- Carries 1600 A from one breaker pole's pivot block to the copper riser behind the breaker. 3000 a year, three per breaker.
- Distances run from the breaker's middle toward the load end.
- The pivot block, 86 mm wide, is brazed to the front face from 30 to 70 mm. A wall of the case stands at 26 mm.
- The base, or the plate behind it, has M6 threads 36 mm either side of the centreline, at 113 and 189 mm.
- A current sensor slides on from the load end and sits from 128 to 181 mm. Its tunnel is 90.5 x 14.3 mm.
- The riser, 101.6 mm wide, lies against the rear face from 213 mm outward. Four M12 bolts in 14.3 mm holes, 44.45 mm apart both ways, are centred at 251 mm.
- At 105 kA peak the neighbouring phases push sideways with 12.6 kN/m.
- Temperature rise: at most 65 K.

The sensor's tunnel limits the section, so I take the stock bar that just passes: 88.9 x 12.7 mm, with 0.8 mm of play all round. A 101.6 mm bar wouldn't go through.

The full section is 1129 mm², or 1.42 A/mm² at 1600 A. Across a pair of 7 mm screw holes 951 mm² remain, or 1.68 A/mm².

It is a plain length of copper, sawn and drilled in a jig. Silver plating follows the brazing of the pivot block, whose heat would spoil it.

The inner end is flush with the pivot block at 30 mm, 4 mm short of the case's wall. The outer end is at 295 mm, so strap and riser overlap by 82 mm. Less the four holes, that is about 6650 mm² of joint, or 0.24 A/mm².

Four screws hold it to the base against 12.6 x 0.265 = 3.3 kN of sideways push.

The model, in CadQuery:

```python
"""Load strap. Its origin is the breaker's middle, on the strap's rear face; y points away from the load end, so the brief's distances are negative here."""

import cadquery as cq

BAR_T = 6.35
CLEAR = 7
NEMA_PITCH, NEMA_HOLE, LAP = 44.45, 14.3, 88  # NEMA four-hole pad
STRAP_T, STRAP_END, LOAD_STRAP_W = 2 * BAR_T, 295, 88.9  # the load strap leaves room for the ends of its sensor's core
PAD_Y = STRAP_END - LAP / 2
STRAP_SCREW_X = 36
END_SCREW_Y = 189
LOAD_SCREW_Y = -113
POLE_PIVOT = cq.Vector(-50, 35)


def grid(xs, ys):
    return [(x, y) for x in xs for y in ys]


def both(size, about=0):
    return about - size, about + size


def nema_pad(x, y):
    return grid(both(NEMA_PITCH / 2, x), both(NEMA_PITCH / 2, y))


side = -1
width = LOAD_STRAP_W
inner_end = POLE_PIVOT.x + 20
inner_screw = LOAD_SCREW_Y

result = (
    cq.Workplane("XY")
    .center(0, (side * STRAP_END + inner_end) / 2)
    .rect(width, STRAP_END - abs(inner_end))
    .extrude(STRAP_T)
    .faces(">Z")
    .workplane(origin=(0, 0, 0))
    .pushPoints(nema_pad(0, side * PAD_Y))
    .hole(NEMA_HOLE)
    .faces(">Z")
    .workplane(origin=(0, 0, 0))
    .pushPoints(grid(both(STRAP_SCREW_X), (inner_screw, side * END_SCREW_Y)))
    .hole(CLEAR)
)
```
